- A robot's turntable needs a striker that ends its swing at 175.5° either way from mid-range.
- It sits in the underside of the iron turntable, in a boss Ø84 and 68 deep, centred 258 mm from the turning axis. The boss is bored to suit. Its face is the datum.
- It strikes a flat, radial steel blade, 18 mm thick, standing on the line opposite mid-range. The blade's top is 3 mm below the datum.
- The blade's carrier and its lugs begin 22 mm below the datum, and the striker must pass over them.
- Blow: 110 kN along the swing, from either side, at 0.4 m/s. The striker must survive it.
- Open to dust and coolant splash.
- Quantity: 60 a year.

One round pin, pressed into the boss, needs no screws that a blow could loosen. I turn it from 42CrMo4 to Ø50, which leaves 17 mm of iron around it. It goes 46 mm in, with 0.04 mm of interference, and is ground to that fit after hardening.

It stands out 19 mm. That overlaps the blade by 16 mm and clears the carrier by 3.

At contact the dog is 4.5° from the blade's middle, or 258 × sin 4.5° = 20.2 mm. The blade takes 9 mm of that, so the dog is 22.5 mm thick. Each flank leans 4.5°, so that it meets the blade flat and not on an edge.

With the force at mid-overlap, 110 kN × 11 mm bends the root to about 350 MPa at its thicker, outer end. If only the tip touches, it is about 600 MPa, which is why the steel is hardened.

Each flank runs into the root with a 2 mm radius, because a blow could start a crack in a sharp inside corner. The radius stops 1 mm short of the blade's top.

The part in build123d (millimetres):

```python
"""Stop dog. z = 0 is the boss's face, the datum; +z points out of the boss, which is down in the robot."""

import math
from dataclasses import dataclass
from build123d import *

HERE = Location()
FLIP = Rot(180, 0, 0)
LEAD_IN = 1
BREAK = 0.5
PRESS = 0.04


@dataclass
class Round:
    """A turned piece: its steps outside and inside as (diameter, from z, to z), rising."""
    outside: list
    inside: list = ()
    chamfer: float = BREAK

    @property
    def ends(self):
        return self.outside[0][1], self.outside[-1][2]


DOG_D = 50
DOG_IN = 46
DOG_OUT = 19
DOG_THICK = 22.5
DOG_FLANK = 4.5
DOG_ROOT = 2  # radius at the foot of each flank; the blade's top is 3 from the datum
DOG = Round([(DOG_D + PRESS, -DOG_IN, DOG_OUT)], [], LEAD_IN)


def outline(points):
    """A sketch through corners (x, y) or (x, y, radius)."""
    with BuildSketch() as sketch:
        Polygon(*[p[:2] for p in points], align=None)
        for x, y, *radius in points:
            if any(radius):
                fillet(sketch.vertices().sort_by_distance((x, y, 0))[0], radius[0])
    return sketch.sketch


def oblong(wide, high, radius, at=(0, 0)):
    x, y = at
    return outline([(x + a * wide / 2, y + b * high / 2, radius) for a, b in ((-1, -1), (1, -1), (1, 1), (-1, 1))])


def slab(sketch, low, high, at=HERE, draft=0, edge=0):
    """A sketch raised from low to high along the z of at, with draft and a rounded top edge."""
    with BuildPart() as part:
        with BuildSketch(Plane.XY.offset(low)):
            add(sketch)
        extrude(amount=high - low, taper=draft)
        if edge:
            fillet(part.faces().sort_by(Axis.Z)[-1].edges(), edge)
    return at * part.part


def spun(points, at=HERE):
    """A section (radius, z, corner radius) revolved about the z of at."""
    with BuildPart() as part:
        with BuildSketch(Plane.XZ):
            add(outline(points))
        revolve(axis=Axis.Z)
    return at * part.part


def drum(d, low, high, at=HERE, bore=0):
    return spun([(bore / 2, low), (d / 2, low), (d / 2, high), (bore / 2, high)], at)


def drilled(groups):
    """The rooms of groups of holes."""
    rooms = []
    for h in groups:
        steps = [h.seat] * bool(h.seat) + [(h.d, h.depth)] + [(h.drill, h.drilled)] * (h.drilled > h.depth)
        points = [(0, 0)]
        for d, depth in steps:
            points += [(d / 2, points[-1][1]), (d / 2, -depth)]
        if h.mouth:
            points[1:2] = [(h.d / 2 + h.mouth, 0), (h.d / 2, -h.mouth)]
        room = spun([*points, (0, points[-1][1])])
        rooms += [h.face * Pos(*spot) * room for spot in h.spots]
    return rooms


def section(piece):
    """The half section of a turned piece, with its outer corners chamfered: up the outside, down the inside."""
    low, high = piece.ends
    corners = [(d / 2, z) for d, *ends in piece.outside for z in ends]
    corners += [(d / 2, z) for d, *ends in reversed(piece.inside or [(0, low, high)]) for z in reversed(ends)]
    points = []
    for before, (r, z), after in zip(corners[-1:] + corners, corners, corners[1:] + corners[:1]):
        legs = [(p[0] - r, p[1] - z) for p in (before, after)]
        if (r > 8 or r and z in piece.ends) and legs[0][0] * legs[1][1] < legs[0][1] * legs[1][0]:
            size = min(piece.chamfer, *(math.hypot(*leg) / 3 for leg in legs))
            points += [(r + size * a / math.hypot(a, b), z + size * b / math.hypot(a, b)) for a, b in legs]
        else:
            points.append((r, z))
    return points


def turned(piece, holes=(), grooves=()):
    """A turned piece with its holes, and with grooves (diameter, from, to) outside or inside."""
    with BuildPart() as part:
        with BuildSketch(Plane.XZ):
            Polygon(*section(piece), align=None)
        revolve(axis=Axis.Z)
        for d, low, high, inside in grooves:
            add(drum(d, low, high) if inside else drum(2 * d, low, high, bore=d), mode=Mode.SUBTRACT)
        if holes:
            add(drilled(holes), mode=Mode.SUBTRACT)
    return part.part


def dog_flank(side):
    """What is milled off one side of the dog; its +x points at the turntable's turning axis."""
    return Pos(0, side * DOG_THICK / 2) * Rot(0, 0, -side * DOG_FLANK) * oblong(DOG_D + 26, 28, 11, (0, side * 14))


with BuildPart() as part:
    add(turned(DOG))
    # Each cut is raised upside down, so that its rounded edge leaves the radius at the root
    add([slab(dog_flank(side), -DOG_OUT, 0, FLIP, edge=DOG_ROOT) for side in (-1, 1)], mode=Mode.SUBTRACT)

result = part.part
```
